This part joins a robot's base drive to the shoulder casting that turns on it. Take z = 0 at the drive's output face, upward.

- Drive: pilot 36 mm, 5 mm high; face out to 68 mm diameter; eight M5 threads on a 52 mm circle from 0°; a 3 mm pin, 3 mm high, at 31.2 mm radius and 11.25°.
- Shoulder: seat at z = 9; bore 84 mm, 6 mm deep; eight M3 threads, 7.5 mm deep, on a 100 mm circle at 45° and 75° in each quarter; 3 mm pin holes at 10° and 200° on that circle. Its screws can only be driven from below.
- Fixed parts: a column bore of 107 mm round the plate, ending at z = 8.5; screw heads on the 100 mm circle up to z = −1.

It carries up to 157 N m of torque and 157 N m of tilting. Dry room; 200 a year.

Two bolt circles have to be joined, and the outer screws come from below, where fixed screw heads pass 1 mm under the output face. So I step the plate. The 6 mm web lies on the drive at z = 0, and the 6 mm rim starts at z = 3. The M3 heads hang in that 3 mm step and clear the fixed heads by 1 mm.

The rim is 106 mm across and runs in the column with 0.5 mm all round. A ring of 83.88 mm diameter rises 5 mm above the rim to centre the shoulder; the M5 heads sit inside it. Under 157 N m of tilting, the worst M3 screw sees 4 × 157 / (8 × 0.1) = 785 N. Pressed pins at 10° and 200° fix the angle.

Everything but the holes is round, so I turn it from 6061-T6 and drill it. The drive's pin hole is reamed after the pilot bore has been probed.

The part in CadQuery (millimetres):

```python
"""Waist plate. z = 0 is the back of the drive's flange, 23 mm below the output face; up is +z."""

import math
import cadquery as cq

WAIST_D, WAIST_T, WAIST_PILOT, WAIST_RISE, WAIST_PIN_ANGLES = 106, 6, 84, 3, (10, 200)
CLEAR = {2: 2.4, 2.5: 2.9, 3: 3.4, 4: 4.5, 5: 5.5, 6: 6.6}
LEAD_IN = 0.4
SLIP = 0.02
PILOT_PLAY = 0.12
TIGHT = 0.02
BEARING_SEAT = 3
HUB_PROUD = 7
PILOT_T = 5
DOWEL_D = 3
DOWEL_ANGLE = 11.25

# The large drive
BEARING = (60, 90, 13, 74.2, 4.9)  # crossed roller bearing: bore, outside, width, rollers' circle, roller
FLANGE = (106, 100, 12)  # outside, bolt circle, screws to the link
HUB = (68, 36, 52, 5)  # seal seat, pilot, bolt circle, link's thread
FACE = BEARING_SEAT + BEARING[2] + HUB_PROUD
DOWEL_R = HUB[0] / 2 - 2.8

HUB_SCREWS = 8
WAIST_ANGLES = [quarter + a for quarter in range(0, 360, 90) for a in (45, 75)]  # the shoulder's screws pass the base drive's flange here
WAIST_TOP = FACE + WAIST_RISE + WAIST_T


def polar(r, angle):
    return r * math.cos(math.radians(angle)), r * math.sin(math.radians(angle))


def waist_spots():
    return [polar(FLANGE[1] / 2, a) for a in WAIST_ANGLES]


def waist_pin_spots():
    return [polar(FLANGE[1] / 2, a) for a in WAIST_PIN_ANGLES]


def waist_section():
    """A half section of radius and z, ready to revolve."""
    z0, rim, top, pilot = FACE, FACE + WAIST_RISE, WAIST_TOP, (WAIST_PILOT - PILOT_PLAY) / 2
    bore, outside, c = HUB[1] / 2, WAIST_D / 2, LEAD_IN
    return [
        (bore, z0 + c), (bore + c, z0),
        (pilot + 2 - c, z0), (pilot + 2, z0 + c),
        (pilot + 2, rim),
        (outside - c, rim), (outside, rim + c),
        (outside, top - c), (outside - c, top),
        (pilot, top),
        (pilot, top + PILOT_T - c), (pilot - c, top + PILOT_T),
        (pilot - 4, top + PILOT_T),
        (pilot - 4, z0 + WAIST_T),
        (bore + c, z0 + WAIST_T), (bore, z0 + WAIST_T - c),
    ]


plate = cq.Workplane("XZ").polyline(waist_section()).close().revolve(360, (0, 0), (0, 1))

output_face = cq.Workplane("XY", origin=(0, 0, FACE))
hub_holes = output_face.polarArray(HUB[2] / 2, 0, 360, HUB_SCREWS).circle(CLEAR[HUB[3]] / 2).extrude(WAIST_T)
waist_holes = output_face.pushPoints(waist_spots()).circle(CLEAR[3] / 2).extrude(WAIST_TOP - FACE)
waist_pin_holes = output_face.pushPoints(waist_pin_spots()).circle((DOWEL_D - TIGHT) / 2).extrude(WAIST_TOP - FACE)

# The hole that takes a locating pin's head, with a lead-in
pin_r = (DOWEL_D + SLIP) / 2
pin_hole = (
    cq.Workplane("XZ")
    .polyline([(0, FACE), (pin_r + LEAD_IN, FACE), (pin_r, FACE + LEAD_IN), (pin_r, FACE + WAIST_T), (0, FACE + WAIST_T)])
    .close()
    .revolve(360, (0, 0), (0, 1))
    .translate((*polar(DOWEL_R, DOWEL_ANGLE), 0))
)

result = plate.cut(hub_holes).cut(pin_hole).cut(waist_holes).cut(waist_pin_holes)
```
